- One half of a lamp's removable handle. The halves meet on the handle's middle plane and must stay sealed through repeated steam cycles at 134 °C.
- Datum: the handle's inner end face on the tilt axis; x outward, y up, z away from the joint plane.
- It slides over a metal seat, 22.1 mm long, which narrows by 1° a side. At x = 0 the seat spans y = -13 to 11.2, with flanges 25 mm wide at the top and 22 mm at the bottom, and side ribs 22.4 mm over all. Its round cap, 34.6 mm across, ends at x = 0 and stops the handle there. The lamp's hub, 40 mm across, ends 0.4 mm behind that face and stands still while the handle tilts.
- A spring hook's face crosses y = -13.1 at x = 17.3, leans 24° back toward the hub and ends at y = -15.5.
- A 21 mm button stands on the axis, out to x = 32.9. The handle comes off over it.
- The other half has 2.15 mm sockets at (22.6, -29) and (26.8, -93).
- Load: 100 N anywhere on the handle. Room: y from -125 to 22.
- 16,000 a year.

Steam at 134 °C decides the material: PPSU keeps its strength there and stands repeated cycles. It is injection moulded, and the flat joint is welded by ultrasound, which needs no glue and closes the hollows against water. A half moulded with a flat joint would not seal, so this half has a ridge 0.5 mm high with a 60° point, running unbroken round both hollows along the middle of their walls. The ridge is 0.58 mm wide at its foot. The weld melts it against the other half's flat face and closes the joint.

The outer wall is 2.5 mm round two hollows, one above the seat's tunnel and one in the leg. The tunnel is open at both ends, so it rinses through. It leaves 0.3 mm a side at the seat's ribs and follows their taper, so the handle comes free as soon as it moves.

The tunnel's floor steps down 3.2 mm behind a ledge at x = 16.9, which gives the hook 0.4 mm of play and a hold 2.4 mm deep. A lead-in at the mouth lifts the hook on refitting. The button's hole is 21.5 mm.

The leg ends 121 mm below the axis. Four finger hollows, about 2 mm deep and 21 mm apart, face the lamp.

Two 2 mm pins, 2.5 mm long, enter the other half's sockets and line up the joint for welding. They are 2 mm deep in the sockets when the ridge touches.

CAD program (FreeCAD, mm):

```python
"""Grip pin half. As moulded: the ultrasonic weld melts the ridge, and the joint closes at z = 0.
x is counted from the lamp's middle: the handle's inner end face, x = 0 in the brief, lies at grip_x = 127.4 here"""

import FreeCAD as App
import Part
from FreeCAD import Vector
from math import cos, degrees, pi, radians, sin, tan

axis_height = 121
wall = 2.5
seam = 0.4
draft = 1
hub_r, hub_x, hub_length = 20, 108, 19
hub_end = hub_x + hub_length
grip_x = hub_end + seam
grip_rows = [
    ((110, 20), (118, -20), 20, 2), ((118, 20), (122, -20), 20, 2), ((126, 20), (125.8, -20), 20, 2), ((134, 20), (129, -20.1), 20, 2),
    ((142, 19.8), (131.5, -20.3), 19.8, 2.05), ((149.5, 18.3), (133.7, -20.8), 19.3, 2.15), ((154.3, 12.5), (135.6, -21.7), 18.5, 2.3),
    ((156, 3.5), (137.3, -23), 17.4, 2.45), ((156.8, -6.5), (138.8, -24.9), 16, 2.55), ((157.5, -17), (140.2, -27.6), 14.5, 2.55),
    ((158.2, -27.5), (141.6, -32), 13.2, 2.5), ((158.9, -38), (142.8, -39), 12.4, 2.5), ((159.6, -49), (143.9, -49), 12, 2.5),
    ((160.3, -61), (144.8, -61), 11.7, 2.5), ((160.9, -73), (145.6, -73), 11.5, 2.5), ((161.4, -85), (146.2, -85), 11.3, 2.5),
    ((161.8, -97), (146.8, -97), 11.2, 2.5), ((162.2, -109), (147.3, -109), 11.1, 2.5), ((162.5, -121), (147.7, -121), 11, 2.5),
    ((162.8, -133), (148, -133), 11, 2.5)]
hollows = [(144.6, -40), (146.8, -61), (148.2, -82.5), (149.2, -104)]
grip_pins = [(150, -29), (154.2, -93)]
button_d = 21
button_top = 160.3
seat_top, seat_bottom, seat_side, seat_end = 11.2, -13, 11.2, 149.5
cap_d = 34.6
socket_play, socket_wall = 0.3, 2.2  # play a side, at the side ribs and at the corners of the seat's flanges
parting_play = socket_play + 0.1  # the tunnel's draft opens roof and floor toward the grip's parting
catch_pin = (132.5, -9.6)
ledge = (11.8, -3.5)
hook_depth = 2.4
hook_angle = 24
ridge_h, ridge_angle, ridge_sunk = 0.5, 60, 0.2
# The middle of the walls on the joint, round the hollow above the tunnel and round the leg's. They follow grip_rows, hollows and the tunnel
ridge_lines = [
    [(128.65, 12.7), (151.7, 12.3), (152.3, 13.4), (151.4, 15), (148.9, 17.2), (145.6, 18.2), (141.9, 18.55), (128.65, 18.75)],
    [(128.65, -15.3), (129.4, -14.5), (139.8, -14.3), (141.8, -17), (142.6, -17.45), (156.3, -17.45), (157.65, -38), (159.05, -61),
     (160.15, -85), (161.17, -117.5), (160.5, -119.1), (158.9, -119.75), (151.1, -119.75), (149.5, -119.1), (148.8, -117.5),
     (148.7, -114), (149.8, -110), (150.45, -104), (149.8, -98), (147.8, -92.5), (148.8, -88.5), (149.45, -82.5), (148.8, -76.5),
     (146.7, -70.5), (147.4, -67), (148.05, -61), (147.4, -55), (145.1, -48.5), (145.85, -40), (145.2, -34), (143.8, -30),
     (141.6, -27), (139.9, -24.2), (138.2, -22.1), (136.25, -20.6), (134.1, -19.6), (131.7, -19.05), (128.65, -18.8)]]


def rod(r, x0, x1):
    """A cylinder on the tilt axis."""
    return Part.makeCylinder(r, x1 - x0).rotated(Vector(), Vector(0, 1, 0), 90).translated(Vector(x0, 0, 0))


def spline(points, first, last):
    """A cubic curve through points at the parameters 0, 1, 2 and so on, with first and last as its end derivatives."""
    count = len(points)
    slopes = [first] + [Vector()] * (count - 2) + [last]
    for _ in range(60):
        for i in range(1, count - 1):
            slopes[i] = ((points[i + 1] - points[i - 1]) * 3 - slopes[i - 1] - slopes[i + 1]) * 0.25
    before = [p - m * (1 / 3) for p, m in zip(points, slopes)]
    after = [p + m * (1 / 3) for p, m in zip(points, slopes)]
    inner = [after[i] * 2 - before[i + 1] for i in range(1, count - 1)]
    poles = [points[0], after[0], *inner, before[-1], points[-1]]
    curve = Part.BSplineCurve()
    curve.buildFromPolesMultsKnots(
        poles, [4] + [1] * (count - 2) + [4], [float(i) for i in range(count)], False, 3
    )
    return curve.toShape()


def grip_body(inset=0):
    """One half of a grip with its finger hollows, as a solid that lies inset under the skin."""
    outer, inner = ([Vector(*row[side]) for row in grip_rows] for side in (0, 1))
    sections = []
    for k, (*_, depth, full) in enumerate(grip_rows):
        before, after = max(k - 1, 0), min(k + 1, len(grip_rows) - 1)
        a, b = (
            edge[k] + (edge[after] - edge[before]).normalize().cross(Vector(0, 0, way * inset))
            for edge, way in ((outer, 1), (inner, -1))
        )
        turns = [j * pi / 8 for j in range(1, 8)]
        reach = [(abs(cos(t)) ** full + sin(t) ** full) ** (-1 / full) for t in turns]
        points = [
            (a + b) * 0.5 + (a - b) * (0.5 * r * cos(t)) + Vector(0, 0, (depth - inset) * r * sin(t))
            for t, r in zip(turns, reach)
        ]
        lean, rise = (b - a) * 0.006, Vector(0, 0, (depth - inset) * pi / 8)
        curve = spline([a, *points, b], lean + rise, lean - rise)
        sections.append(Part.Wire([curve, Part.LineSegment(b, a).toShape()]))

    mouth = Part.makeBox(50, 400, 400, Vector(-50, -200, -200))
    mouth = mouth.rotated(Vector(), Vector(0, 1, 0), draft).translated(Vector(grip_x + inset, 0, 0))
    end = Part.makeBox(400, 50, 400, Vector(-200, -50, -200))
    end = end.rotated(Vector(), Vector(1, 0, 0), -2).translated(Vector(0, inset - axis_height, 0))
    body = Part.makeLoft(sections, True, False, False, 8).cut(mouth).cut(end)
    rim = [e for e in body.Edges if e.CenterOfMass.z > 1 and e.CenterOfMass.y < 5 - axis_height]
    body = body.makeFillet(3.5 - inset, rim)
    for x, y in hollows:
        middle = Vector(x - 6, y, 0)
        ellipse = Part.Ellipse(middle + Vector(0, 13 + inset, 0), middle - Vector(6 + inset, 0, 0), middle)
        ring = Part.Face(Part.Wire([ellipse.toShape()])).revolve(
            middle + Vector(51, 0, 0), Vector(0, 1, 0), 360
        )
        body = body.cut(ring)
    if not inset:
        edges = [
            e
            for f in body.Faces
            if isinstance(f.Surface, Part.SurfaceOfRevolution)
            for e in f.Edges
            if e.CenterOfMass.z > 1
        ]
        body = body.makeFillet(3, edges)
    return body


def socket_edge(x, side, wall=0):
    """A point at x on the roof (side 1) or floor (side -1) of the tunnel through a grip, which narrows like the seat"""
    return x, (seat_top if side > 0 else seat_bottom) + side * (parting_play + wall - (x - grip_x) * tan(radians(draft)))


def stepped_prism(points, r, taper):
    """A prism on a closed profile with its floor's step rounded. It narrows upward by taper, in degrees."""
    up = Vector(0, 0, 1)
    lean = -tan(radians(taper))

    def upright(p, out):
        # the prism runs on past the parting, so that it cuts the grip open there
        return [p + out * (lean * z) + up * z for z in (-1, hub_r)]

    sides = loop([Vector(*p) for p in points])
    ways = [(b - a).normalize().cross(up) for a, b in sides]
    uprights, rounds = [], []
    for (_, p), (m, n) in zip(sides, loop(ways)):
        out = (m + n) * (1 / (1 + m.dot(n)))
        if not 130 < p.x < 150:
            uprights.append(upright(p, out))
            continue
        # a sector of a cone rounds each corner of the step
        bend = 1 if m.cross(n).z > 0 else -1
        middle = p - out * (bend * r)
        start = upright(middle + m * (bend * r), m)
        centre = upright(middle, Vector())
        uprights += [start, centre, upright(middle + n * (bend * r), n)]
        sector = facet([start[0], start[1], centre[1], centre[0]]).revolve(
            middle, m.cross(n), degrees(m.getAngle(n))
        )
        rounds.append((bend, sector))

    foot, head = [u[0] for u in uprights], [u[1] for u in uprights]
    prism = Part.Solid(Part.Shell([facet(foot), facet(head), *band(foot, head)]))
    for bend, sector in rounds:
        prism = prism.fuse(sector) if bend > 0 else prism.cut(sector)
    return prism


def socket_tunnel():
    """The tunnel's room in one half: it steps down behind the catch's ledge, and a rib guides the seat sideways"""
    x, y = socket_edge(catch_pin[0] + ledge[0], -1)
    drop = hook_depth + 0.8
    tunnel = stepped_prism(
        [socket_edge(hub_x, -1), (x, y), (x - drop * tan(radians(hook_angle)), y - drop), (button_top, y - drop),
         socket_edge(button_top, 1), socket_edge(hub_x, 1)],
        0.4,
        0.5,
    )
    # lead-in for the catch
    lead_in = facet([
        Vector(hub_x, seat_bottom - 1.3, -1),
        Vector(grip_x, seat_bottom - 1.3, -1),
        Vector(grip_x + 3, seat_bottom, -1),
        Vector(hub_x, seat_bottom, -1),
    ]).extrude(Vector(0, 0, 3))
    foot = 1.5 / 2
    head = foot + 15 * tan(radians(0.5))
    rib = facet([
        Vector(-40, -foot, 0), Vector(-40, foot, 0), Vector(-40, head, 15), Vector(-40, -head, 15)
    ]).extrude(Vector(80, 0, 0))
    rib = rib.rotated(Vector(), Vector(0, 1, 0), draft).translated(Vector(grip_x, 0, seat_side + socket_play))
    return tunnel.fuse(lead_in).cut(rib)


def grip_rooms(room):
    """The hollows above the tunnel and in the leg, which the weld seals"""
    x, y = socket_edge(catch_pin[0] + ledge[0] - 5, -1, socket_wall)
    drop = hook_depth + 0.8
    jacket = stepped_prism(
        [socket_edge(hub_x, -1, socket_wall), (x, y), (x + 2, y - drop), (button_top, y - drop),
         socket_edge(button_top, 1, socket_wall), socket_edge(hub_x, 1, socket_wall)],
        2.2,
        -0.5,
    )
    return room.cut(jacket)


def grip_half():
    """What both halves have: a wall round the two hollows, and the smooth, open tunnel that takes the seat."""
    room = grip_body(wall)
    # the room within the walls, with the socket's round mouth
    open_room = room.fuse(rod(cap_d / 2 - 0.1, hub_x + 10, grip_x + wall + 1))
    core = grip_body(wall / 2)
    bosses = [
        Part.makeCone(2.2, 2.2 + 20 * tan(radians(0.5)), 20, Vector(x, y, 0)).common(core)
        for x, y in grip_pins
    ]
    return (
        grip_body()
        .cut(grip_rooms(room))
        .cut(open_room.common(socket_tunnel()))
        .cut(rod(button_d / 2 + 0.25, seat_end + 1, button_top + 20))  # the hole for the button
        .fuse(bosses)
    )


def loop(items):
    """Each item with the one after it, round a closed line."""
    return list(zip(items, items[1:] + items[:1]))


def facet(points):
    """A flat face with its corners at points."""
    return Part.Face(Part.makePolygon([*points, points[0]]))


def band(one, other):
    """The flat faces between two closed lines."""
    return [facet([a, b, c, d]) for (a, b), (d, c) in zip(loop(one), loop(other))]


def weld_ridge(line):
    """The pointed ridge along a closed line on the joint. Its foot is sunk into the wall, so that both make one solid."""
    up = Vector(0, 0, 1)
    sides = loop([Vector(*p) for p in line])
    ways = [(b - a).normalize().cross(up) for a, b in sides]
    corners = [(b, (m + n) * (1 / (1 + m.dot(n)))) for (_, b), (m, n) in zip(sides, loop(ways))]
    half = (ridge_h + ridge_sunk) * tan(radians(ridge_angle / 2))
    edges = [
        [p + out * d + up * z for p, out in corners]
        for d, z in ((-half, ridge_sunk), (0, -ridge_h), (half, ridge_sunk))
    ]
    faces = [face for one, other in loop(edges) for face in band(one, other)]
    return Part.Solid(Part.Shell(faces))


pins = [Part.makeCylinder(1, 2.5, Vector(x, y, -2.5)) for x, y in grip_pins]

result = grip_half().fuse(pins)
for line in ridge_lines:
    result = result.fuse(weld_ridge(line))
result = result.removeSplitter()
Part.show(result)
```
